Oil enters a cylinder barrel, 50 mm in outside diameter, through a 5 mm hole in its side, and this part must connect that hole to a G1/4 stud fitting with a 12 mm thread and a 19 mm hexagon. The hose then runs along the barrel in a 22 mm guard, and the frame begins 77 mm from the barrel's axis. Working pressure is 240 bar, with proof at 360. A weld seam goes round the barrel 33 mm from the hole and needs torch room, on the side away from the hose. Every machine has four such connections, which makes 4,000 parts a year.

The hose has to leave parallel to the barrel, because a fitting pointing straight out would run into the frame. So the part is an elbow. It is S355, sawn from bar, with a saddle of 25 mm radius milled to sit on the barrel and be welded there.

A 5 mm hole runs outward from the barrel's hole and meets the G1/4 port, whose axis is 48 mm from the barrel's. That leaves 12 mm between barrel and hose guard. The thread is 14 mm deep for the 12 mm stud.

The block is 24 mm wide and ends 60 mm from the axis, so the port's wall is 5.4 mm. At 360 bar it sees about 36 x 13.2 / (2 x 5.4) = 44 MPa. Toward the seam the block reaches only 12 mm, which leaves 21 mm for the torch. Drilling and tapping come before welding.

CAD program (CadQuery, mm):

```python
"""Port block. An elbow that sits on the barrel: the z axis is the barrel's, and z = 0 the oil hole."""

import cadquery as cq

BARREL_D = 50
PORT_R = 48
OIL_D = 5
PORT_W, PORT_TOP, PORT_L, PORT_BACK = 24, 60, 32, 12
G14 = 13.16
G14_CORE = 11.8
G14_L = 12


def step(d, z, length):
    """A round step on the axis of the port."""
    return cq.Workplane("XY", origin=(PORT_R, 0, z)).circle(d / 2).extrude(length)


mouth = PORT_L - PORT_BACK
base = cq.Workplane("XY", origin=(0, 0, -PORT_BACK))
barrel = base.circle(BARREL_D / 2).extrude(PORT_L)
oil_hole = cq.Workplane("YZ").circle(OIL_D / 2).extrude(PORT_R)

block = (
    base.box(PORT_TOP, PORT_W, PORT_L, centered=(False, True, False))
    .cut(barrel)
    .cut(step(G14, mouth - G14_L - 2, G14_L + 2))
    .cut(step(G14_CORE, -OIL_D / 2, mouth))
    .cut(oil_hole)
)

result = block
```
